Between a lamp board and its aluminium heat sink we need a layer that carries the heat across and evens out the two surfaces.

The board is 140 × 46 mm with 3 mm corners. From its middle, three M3 screws pass at (-65, -6), (0, 6) and (65, -6) mm and pull it onto the sink. The sink's face is an extruded surface, 194 × 50 mm, as flat as extrusions come, and isn't machined. Solder points on the back of the board may touch the layer, so it must insulate at 21 V.

At most 10.5 W crosses. The layer should add no more than 2 K, and must stand 100 °C for years. The screws leave room for up to 1 mm. Boards get replaced in service, so nothing may need cleaning off. Six to a robot, 1,200 a year.

Paste would conduct better, but it must be cleaned off at each board change and doesn't insulate reliably. A heat-conducting silicone sheet does both jobs, stands the temperature and gives way to an uneven extrusion.

I take it 0.5 mm thick, half of what the screws allow. Even with a modest 1 W/m K, 10.5 W through 0.0064 m² costs 10.5 × 0.0005 / 0.0064 = 0.8 K, so a dearer grade would gain nothing that matters.

The outline is the board's own, 140 × 46 mm with 3 mm corners, so the whole back is supported and the screws don't bend the board over an edge. Three 3.2 mm holes clear the screws and locate the pad. It is laser-cut from sheet, which needs no die.

The model, in CadQuery:

```python
"""Thermal pad."""

import cadquery as cq

BOARD_CORNER = 3
THERMAL_PAD = 0.5
LIGHT_BOARD = (140, 46)
BOARD_HOLES = {
    LIGHT_BOARD: [(-65, -6), (0, 6), (65, -6)],
}

size = LIGHT_BOARD
t = THERMAL_PAD

result = (
    cq.Workplane("XY")
    .rect(*size)
    .extrude(t)
    .edges("|Z")
    .fillet(BOARD_CORNER)
    .faces(">Z")
    .workplane(origin=(0, 0, t))
    .pushPoints(BOARD_HOLES[size])
    .hole(3.2)
)
```
